Parents should be able to swap a broken fingertip on their child's prosthetic hand at home. This is the hinge pin that makes it possible.

Datum: middle of the joint. The fingertip's fork is 10 mm wide with a 4.2 mm gap. One leg has a 4.7 mm hole, with a recess of 7.1 x 5.7 mm whose floor is 4.0 mm from the middle. The other leg has a 4.1 mm hole, with a round recess of 5.8 mm whose floor is 3.6 mm from the middle. A tongue 3.6 mm thick, with a 4.7 mm hole, turns on the pin between the legs.

The cord that bends the finger can put 60 N across the pin. The joint swings up to 90 degrees, 100,000 times a year, in sweat and sand. Each hand has four, and four more go along as spares: 800 a year.

To push in by hand and come out again, the pin needs a head at one end and a catch that squeezes at the other. The catch lies in the fork's recess, so it takes fine tweezers to release it. It is PA12, powder printed lying down, so that its two legs bend along the layers and don't split.

The shank is 4.2 mm under the tongue, with 0.5 mm of play, and steps down to 3.8 mm for the smaller hole. The barb is 4.8 mm across. A 1.6 mm slot lets it close to 3.2 mm, so it passes the 4.1 mm hole and then catches by 0.35 mm on each side with a square face. The slot runs 8.1 mm back, nearly to the head, which keeps the strain in the legs near 1.5 per cent.

The slot costs section. At the smaller leg 5.4 mm² is left, and half of 60 N gives 5.5 MPa in shear. The head has flat sides that fit its recess with 0.25 mm of room all round, so the pin can rock about 20 degrees either way in the fork but can't turn round, and the tongue does the rest of the turning.

The part in CadQuery (millimetres):

```python
"""Snap pin."""

import cadquery as cq

FINGER_W = 10
TONGUE_W = 3.6
SLOT_W = 4.2
SNAP_D = 4.2
HEAD_L, HEAD_W, HEAD_T, HEAD_SUNK = 6.6, 5.2, 1.6, 1
BARB_D, BARB_L, BARB_SUNK, BARB_PLAY = 4.8, 1.4, 1.4, 0.3
NECK_D = 3.8
SPLIT_W, SPLIT_MOUTH, SPLIT_L = 1.6, 2, 8.1  # squeezed, the barb is 3.2 across

neck, catch = HEAD_SUNK - FINGER_W / 2, FINGER_W / 2 - BARB_SUNK + BARB_PLAY

head = (
    cq.Workplane("YZ", origin=(neck, 0, 0))
    .slot2D(HEAD_L, HEAD_W, 90)
    .extrude(-HEAD_T)
    .faces("<X")
    .edges()
    .fillet(0.4)
)
shank = (
    cq.Workplane("XY")
    .polyline([
        (neck, 0),
        (catch, 0),
        (catch, NECK_D / 2),
        (SLOT_W / 2 - 0.1, NECK_D / 2),
        (TONGUE_W / 2 - 0.1, SNAP_D / 2),
        (neck, SNAP_D / 2),
    ])
    .close()
    .revolve(360, (0, 0, 0), (1, 0, 0))
)
# the barb is oval, so that it is round when squeezed; its catch is square
barb = (
    cq.Workplane("YZ", origin=(catch, 0, 0))
    .slot2D(BARB_D, NECK_D - 0.2)
    .workplane(offset=0.3)
    .slot2D(BARB_D, NECK_D - 0.2)
    .workplane(offset=BARB_L - 0.3)
    .slot2D(NECK_D, NECK_D - 0.2)
    .loft(ruled=True)
)
split = (
    cq.Workplane("XY")
    .center(catch + BARB_L, 0)
    .slot2D(2 * SPLIT_L, SPLIT_W)
    .extrude(BARB_D, both=True)
)
mouth = (
    cq.Workplane("XY")
    .polyline([
        (catch, SPLIT_W / 2),
        (catch, -SPLIT_W / 2),
        (catch + BARB_L, -SPLIT_MOUTH / 2),
        (catch + BARB_L, SPLIT_MOUTH / 2),
    ])
    .close()
    .extrude(BARB_D, both=True)
)  # the legs' tips don't meet first

result = head.union(shank).union(barb).cut(split).cut(mouth)
```
